An underwater thruster hangs from a boat's sloping keel and needs a connection that holds its axis level.

Datum: the keel's surface, midway between two M5 threads that lie 82 mm ahead and astern along the keel.

- The keel rises 5.7° towards the stern; its flat narrows from about 50 to 45 mm over the bracket's length.
- The thruster's mounting pad is level, 20.4 mm below the datum, 28 wide and 32 long. Its four M3 threads are 16 and 34 mm astern, 8 each side.
- The motor lead enters the keel 37 mm ahead through a 14.5 mm hole, plug first.
- A skeg stands 102 mm ahead and astern of the datum, leaving the space between free.
- Thrust is 60 N, ahead or astern, 65 mm below the pad.
- Always under water, fresh or brackish, with weed.
- 12 a year.

Thrust tries to tip the thruster off its pad with 60 × 0.065 = 3.9 N m, and the bracket off the keel with about 5.1 N m. Screws 164 mm apart reduce the second to roughly 30 N, so a long, thin foot works better than a short, thick one.

The foot is an oval, 192 × 44 mm and 8 mm thick. It fits the keel's flat and leaves about 6 mm to the skeg at each end. Its edges taper downwards, and the M5 heads are countersunk, to give weed less to catch on.

A 30 mm wide leg makes up the wedge between sloping keel and level pad. The M3 screws go in from above, through deep counterbores that leave 6 mm under their heads. The bracket is therefore fixed to the thruster first, and the keel then covers those screws. PA12 doesn't corrode, and printing makes the wedge and deep bores in one piece.

The part in build123d (millimetres):

```python
"""Thruster bracket."""

import math
from bisect import bisect
from build123d import *

KEEL = [(-1600, 38, 2), (-1530, 76, 2), (-1450, 104, 3), (-1200, 150, 6), (-900, 178, 14), (-600, 191, 23), (-300, 195, 29), (100, 195, 30), (450, 183, 30),
        (680, 168, 29), (750, 161, 28), (1000, 136, 26), (1350, 101, 22), (1400, 96, 19), (1430, 93, 17), (1500, 79, 11), (1600, 50, 4)]  # y, depth, half width of the keel's flat; straight along the skeg
THRUSTER_Y = 1215
THRUSTER_Z = -199
PAD_Y = 65
PAD_INSERTS = [(x, z) for x in (-8, 8) for z in (25, 43)]
MOUNT_Y, BRACKET, MOUNT_SCREW_Y, MOUNT_LEAD_Y, LEAD_HOLE = 1224, (44, 192, 8), 82, -37, 14.5  # on the keel; the lead's plug passes the hole
CLEAR = {3: 3.4, 4: 4.5, 5: 5.5, 6: 6.6, 8: 9, 12: 12.4, 16: 16.2, 20: 20.2}


def fair(rows, s):
    """The other columns at s, on smooth curves that never overshoot the rows."""
    k = min(max(bisect([r[0] for r in rows], s) - 1, 0), len(rows) - 2)
    rate = lambda i: [(v - u) / (rows[i + 1][0] - rows[i][0]) for u, v in zip(rows[i], rows[i + 1])]
    slope = lambda i: [2 * p * q / (p + q) if p * q > 0 else 0 for p, q in zip(rate(max(i - 1, 0)), rate(min(i, len(rows) - 2)))]
    h = rows[k + 1][0] - rows[k][0]
    t = (s - rows[k][0]) / h
    return [(1 - t) ** 2 * ((1 + 2 * t) * a + t * h * p) + t * t * ((3 - 2 * t) * b + (t - 1) * h * q) for a, b, p, q in zip(rows[k], rows[k + 1], slope(k), slope(k + 1))][1:]


def on_slope(rows, y, sign):
    """A place on the deck's or the keel's outside, tilted with it."""
    rise = sign * (fair(rows, y + 1)[0] - fair(rows, y - 1)[0]) / 2
    return Location((0, y, sign * fair(rows, y)[0]), (math.degrees(math.atan(rise)), 0, 0))


MOUNT = on_slope(KEEL, MOUNT_Y, -1)
THRUSTER = Plane((0, THRUSTER_Y, THRUSTER_Z), x_dir=(-1, 0, 0), z_dir=(0, 1, 0)).location


def oval(a, b, full=2, bulge=()):
    """A closed curve of half sizes a and b: an ellipse, or fuller. bulge: three points that it takes in place of its end toward +y."""
    shape = lambda v: math.copysign(abs(v) ** (2 / full), v)
    points = [Vector(a * shape(round(math.cos(k * math.pi / 8), 9)), b * shape(round(math.sin(k * math.pi / 8), 9))) for k in range(16)]
    points[3:3 + len(bulge)] = map(Vector, bulge)
    return Wire(Edge.make_spline(points, periodic=True, parameters=list(range(17))))


PAD = MOUNT.inverse() * THRUSTER * Location((0, PAD_Y, 0), (-90, 0, 0))  # the nozzle's pad, from the keel: z up, y forward

width, length, thick = BRACKET
with BuildPart() as bracket:
    add(Solid.make_loft([Pos(0, 0, -thick * k) * oval(width / 2 - 4 * k, length / 2 - 3 * k, 2.6) for k in (0, 1)]))
    with BuildSketch(Plane(PAD)):
        with Locations((0, -34)):
            SlotOverall(58, 30, rotation=90)
    extrude(amount=30)
    split(bisect_by=Plane.XY, keep=Keep.BOTTOM)
    with Locations(*[PAD * Pos(x, -z, 30) for x, z in PAD_INSERTS]):
        CounterBoreHole(CLEAR[3] / 2, 3.1, 24, 31)
    with Locations(*[Location((0, s * MOUNT_SCREW_Y, -thick), (180, 0, 0)) for s in (-1, 1)]):
        CounterSinkHole(CLEAR[5] / 2, 5.6, thick, 90)
    with Locations((0, MOUNT_LEAD_Y)):
        Cylinder(LEAD_HOLE / 2, 3 * thick, mode=Mode.SUBTRACT)

result = bracket.part
```
